We need the lower side member of a coffee kiosk's welded frame, 300 a year. It runs level between two steel posts that stand 1,250 mm apart, and is welded to both.

Measure from the middle of its length and from its underside. Three floor beams, 40 mm high, butt against its inner face at -350, 0 and +350, flush with the underside. Each brings up to 550 N. A leak tray lies on the beams. Its wall stands 44 mm inboard of the rail's outer face and is sealed to the rail with a bead 49.5 to 54.5 mm above the underside. The bead can bridge 2 to 6 mm.

A door bar, 50 x 5 mm, is welded on top at mid-length, castor plates under both ends. A cover band is held to the outer face by 4.2 mm tapping screws at ±60 and ±520, 30 mm up. Occasional mop water.

The tray's seal decides the height. The bead ends 54.5 above the underside, so a tube of 60 backs it fully, where one as low as the beams would leave it nothing to hold. A width of 40 leaves the bead 4 to bridge.

With 2 mm walls the section has a modulus of about 6,140 mm³. Three loads of 550 N give 825 x 625 - 550 x 350 = 323 N m in the middle, or about 53 MPa. S235 allows far more, and the sag is about 1.3 mm.

Box tube is sawn square to 1,250 and welded. The four pilots of 3.3 go through the outer wall only, at mid-height. They are drilled from a template after welding, so that weld pull doesn't move them. Powder coat with the finished frame keeps the mop water off.

The part in OpenSCAD (millimetres):

```openscad
// Base side rail. The origin is the middle of the tube: z runs along it, x points to the outer face and y up, so the underside lies on y = -30.

$fn = 96;

CORNER_R = 35;
DEPTH = 1400;
TUBE_W = 40;
TUBE_WALL = 2;
RAIL_H = 60;
TUBE_R = 4;
POST_Y = CORNER_R + TUBE_W / 2;
SIDE_L = DEPTH - 2 * POST_Y - TUBE_W;
BAND_SCREWS = [-520, -60, 60, 520];
PILOT = 3.3;  // for tapping screws 4.2
PILOT_DEPTH = 5;
eps = 0.3;

module rounded_rectangle(w, h, r) {
    offset(r = r)
        square([w - 2 * r, h - 2 * r], center = true);
}

// Along z about its middle, w wide along x and h along y.
module tube(length, h, w = TUBE_W) {
    linear_extrude(height = length, center = true)
        difference() {
            rounded_rectangle(w, h, TUBE_R);
            rounded_rectangle(w - 2 * TUBE_WALL, h - 2 * TUBE_WALL, TUBE_R - TUBE_WALL);
        }
}

module in_side(zs) {
    for (z = zs)
        translate([TUBE_W / 2 + eps, 0, z])
            rotate([0, -90, 0])
                cylinder(d = PILOT, h = PILOT_DEPTH + eps);
}

// the screws' pilots are drilled from templates once the frame is welded
difference() {
    tube(SIDE_L, RAIL_H);
    in_side(BAND_SCREWS);
}
```
